Sixty times a year a welding robot arm is bolted to this part, which tops a lifting pedestal. Positions are from the arm's upright axis, x to the rear and y to the right. The arm's foot is 343 mm square, with four M16 bolts at ±145, ±145, 45 mm long under a 20 mm foot, and two 12 mm dowels at x ±158, y 105. Its 132 mm square motor, centred at y −102, must come out downward, and grease plugs at x ±52, y 20 need a key from below. A torch cleaner, 144 mm square and 9.5 kg, stands at x 130, y 325 on four M8 bolts, 110 mm apart. Two upright plates carry the part from below, inner faces at y ±180. The arm tilts it with 1,760 N m at work and 3,520 N m in a stop.

The plate is at once the arm's seat, its nut and the cleaner's shelf. It is cut from 25 mm S355 by laser and welded onto the two uprights. The bolts reach 25 mm below the foot, so the full thickness gives the M16 threads about 1.5 diameters.

In a stop each of two bolts pulls 3,520 / 0.29 / 2 = 6.1 kN, only 35 mm inside an upright. That is 213 N m. If 100 mm of width carries it, the stress is 20 MPa.

A 150 x 218 mm window lets the motor down with 9 mm to spare at front and rear and 5 mm on the left, and reaches far enough right to bare the grease plugs. Four M5 threads in the underside hold a cover over it.

The outline is 435 x 400 mm under the arm, with a tongue out to y 405 only where the cleaner stands. The dowel holes are a press fit, so the dowels stay when the arm is lifted off. Edges are broken by 0.3 mm.

The part in FreeCAD (millimetres):

```python
"""Pedestal plate. The arm's upright axis stands at x = -695, y = 0, and the plate's top lies on z = 720."""

import math

import FreeCAD as App
import Part
from FreeCAD import Vector

PITCH = {2.5: 0.45, 3: 0.5, 4: 0.7, 5: 0.8, 6: 1, 8: 1.25, 10: 1.5, 12: 1.75, 16: 2, 20: 2.5}
TAP_DRILL = {2.5: 2.05, 3: 2.5, 4: 3.3, 5: 4.2, 6: 5, 8: 6.8, 10: 8.5, 12: 10.2, 16: 14, 20: 17.5}
CLEAR = {2.5: 2.9, 3: 3.4, 4: 4.5, 5: 5.5, 6: 6.6, 8: 9, 10: 11, 12: 13.5, 16: 17.5}
DRILL_POINT = 140
EDGE_BREAK = 0.3  # brushed onto the cut edges of sheet and plate that a hand meets, before welding and coating
BASE_DOWEL = (12, 40)
PEDESTAL_X = (-905, -470)
PEDESTAL_Y = 200
PEDESTAL_T = 25
CLEANER_AT = (-565, 325)
HATCH = (-75, 75, -173, 45)
J1_X, MOUNT_Z = -695, 720
FOOT_BOLTS = 290
UP = Vector(0, 0, 1)
DOWN = Vector(0, 0, -1)


def grid(centre, xs, ys):
    return [centre + Vector(x, y, 0) for x in xs for y in ys]


def both(size):
    return -size, size


def outline(points, centre):
    """A face through (x, y) or (x, y, corner radius), about centre."""
    corners, path = [centre + Vector(p[0], p[1], 0) for p in points], []
    for k, here in enumerate(corners):
        a = (corners[k - 1] - here).normalize()
        b = (corners[(k + 1) % len(corners)] - here).normalize()
        r, angle = points[k][2] if len(points[k]) > 2 else 0, a.getAngle(b) / 2
        if r:
            middle = (a + b).normalize() * (r / math.sin(angle) - r)
            path.append((here + a * (r / math.tan(angle)), here + middle, here + b * (r / math.tan(angle))))
        else:
            path.append((here,))
    edges = []
    for p, q in zip(path, path[1:] + path[:1]):
        if len(p) == 3:
            edges.append(Part.Arc(*p).toShape())
        if (p[-1] - q[0]).Length > 1e-6:
            edges.append(Part.LineSegment(p[-1], q[0]).toShape())
    return Part.Face(Part.Wire(edges))


def oblong(x0, x1, y0, y1, r=0):
    return [(x0, y0, r), (x1, y0, r), (x1, y1, r), (x0, y1, r)]


def drill(shape, places, d, length):
    """Round holes down from each place."""
    return shape.cut([Part.makeCylinder(d / 2, length, at, DOWN) for at in places])


def tap(shape, places, d, depth):
    """Blind tapped holes up from each place, drilled three pitches deeper."""
    core, deep = TAP_DRILL[d], depth + 3 * PITCH[d]
    point = core / 2 / math.tan(math.radians(DRILL_POINT / 2))
    hole = Part.makeCylinder(d / 2, depth).multiFuse([
        Part.makeCylinder(core / 2, deep),
        Part.makeCone(core / 2, 0, point, UP * deep),
    ]).removeSplitter()
    return shape.cut([hole.translated(at) for at in places])


def break_edges(sheet, size):
    """Breaks the outline and the cut-outs of a flat sheet on both sides, but not round holes."""
    rims = [e for e in sheet.Edges if len(e.Vertexes) == 2 and abs(e.Vertexes[0].Z - e.Vertexes[1].Z) < 1e-6]
    return sheet.makeChamfer(size, rims)


CLEANER = Vector(CLEANER_AT[0], CLEANER_AT[1], MOUNT_Z)
CLEANER_HOLES = grid(CLEANER, both(55), both(55))
ARM = Vector(J1_X, 0, MOUNT_Z)
ARM_UNDER = ARM + DOWN * PEDESTAL_T
HATCH_HOLES = grid(ARM_UNDER, both(86), (25, -150))
FOOT_HOLES = grid(ARM, both(FOOT_BOLTS / 2), both(FOOT_BOLTS / 2))
FOOT_DOWELS = grid(ARM, both(158), [105])

(x0, x1), shelf = PEDESTAL_X, CLEANER_AT[1] + 80
top = outline([
    (x0, -PEDESTAL_Y, 8),
    (x1, -PEDESTAL_Y, 8),
    (x1, shelf, 15),
    (CLEANER_AT[0] - 85, shelf, 15),
    (CLEANER_AT[0] - 85, PEDESTAL_Y, 20),
    (x0, PEDESTAL_Y, 8),
], Vector(0, 0, MOUNT_Z - PEDESTAL_T)).extrude(UP * PEDESTAL_T)
top = drill(top, FOOT_HOLES, 16, PEDESTAL_T)
top = drill(top, FOOT_DOWELS, BASE_DOWEL[0], PEDESTAL_T)
top = drill(top, CLEANER_HOLES, CLEAR[8], PEDESTAL_T)
top = top.cut(outline(oblong(*HATCH, 10), ARM_UNDER).extrude(UP * PEDESTAL_T))
top = tap(top, HATCH_HOLES, 5, 9)
top = break_edges(top, EDGE_BREAK)

result = top
Part.show(result)
```
